Behind each ultraviolet tube of a disinfection column, something must throw the 254 nm light outward and hide the wiring. Datum: the column's axis and the plane through it and the tube.
- Tube: 26 mm across, 83 mm out.
- Two grooves in the ribs beside it hold the part. They are 1.6 wide and 5 deep, and their floors lie 91.7 out and 29.7 to each side. They run at 30° to the plane, spreading outward, and their mouths face the axis.
- End plates stand 900 mm apart. The part slides in from above before the upper one is fitted.
- Wiring fills the column's core to radius 58.
- One lamp lead comes through from the core, 13 mm above the lower plate, in a rubber grommet for a 14 mm hole.
- No load but its own weight. Warm, and wiped now and then.
- 3,000 a year.

Bright aluminium reflects ultraviolet far better than paint or steel, so the part is a trough of 1 mm 1050 sheet, clear anodised to stand wiping. This soft grade bends easily at a 1.5 mm radius.

The grooves set the flanks: both lean 30° from the middle plane and run straight into them, with 0.3 mm of play on each face of the sheet. No screws are needed. A flat back, 24 mm wide and 62 mm from the axis, joins the flanks. It stays clear of the wiring and leaves 8 mm behind the glass for light to get out past the tube.

At 899.4 mm long, the trough has 0.6 mm free between the end plates and can't be pinched. Its two lower corners are cut back 3 mm over 12 mm of height, so a long, limp sheet finds both grooves when it is lowered in. The 14 mm hole for the lead's grommet is cut with the outline.

The model, in build123d:

```python
"""Reflector."""

import math
from build123d import *

UP = (0, 0, 1)
FRONT = (0, -1, 0)
SIDES = (-1, 1)
WALL = 3
COLUMN_L = 900
TUBES = 6
RIB_FACE_R = 97.3
REFLECTOR_LEAD_IN = (3, 12)  # its lower corners are cut back to find the grooves
TROUGH_BACK_R, TROUGH_BACK_W, REFLECTOR_T, LEAD_HOLE_Z = 62, 24, 1, 13
LEAD_HOLE_D = 14


def sin(a):
    return math.sin(math.radians(a))


def cos(a):
    return math.cos(math.radians(a))


def tan(a):
    return math.tan(math.radians(a))


def seat(at, way=UP, along=None):
    return Location(Plane(at, x_dir=along, z_dir=way))


def bent(points, t, radius=None):
    """The section of a sheet of thickness t whose middle runs through the points, with the brake's radius in each bend."""
    radius, points = radius or t, [Vector(p) for p in points]
    ways = [(b - a).normalized() for a, b in zip(points, points[1:])]
    across = [Vector(-w.Y, w.X) for w in ways]
    mitres = [across[0], *((a + b) / (1 + a.dot(b)) for a, b in zip(across, across[1:])), across[-1]]
    right, left = ([p + m * (side * t / 2) for p, m in zip(points, mitres)] for side in SIDES)
    with BuildSketch() as section:
        Polygon(*right, *left[::-1], align=None)
        for k in range(1, len(ways)):
            inside, outside = (left[k], right[k]) if ways[k - 1].cross(ways[k]).Z > 0 else (right[k], left[k])
            fillet(section.vertices().sort_by_distance(inside)[0], radius)
            fillet(section.vertices().sort_by_distance(outside)[0], radius + t)
    return section.sketch


open_by, t = 180 / TUBES, REFLECTOR_T
x, y = TROUGH_BACK_W / 2 + t / 2 * tan((90 - open_by) / 2), TROUGH_BACK_R - t / 2
flank = RIB_FACE_R - WALL - 0.4 - (y * cos(open_by) + x * sin(open_by))
edge = (x + flank * sin(open_by), y + flank * cos(open_by))
with BuildPart() as reflector:
    extrude(bent([(-edge[0], -edge[1]), (-x, -y), (x, -y), (edge[0], -edge[1])], t, 1.5), amount=COLUMN_L - 0.6, dir=UP)
    with Locations(seat((0, -y, LEAD_HOLE_Z), FRONT)):
        Cylinder(LEAD_HOLE_D / 2, 4, mode=Mode.SUBTRACT)
    for s in SIDES:
        with BuildSketch(Plane((s * edge[0], -edge[1], 0), x_dir=(s * sin(open_by), -cos(open_by), 0), z_dir=(-cos(open_by), -s * sin(open_by), 0))):
            Polygon((-REFLECTOR_LEAD_IN[0], 0), (0, 0), (0, REFLECTOR_LEAD_IN[1]), align=None)
        extrude(amount=t, both=True, mode=Mode.SUBTRACT)

result = reflector.part
```
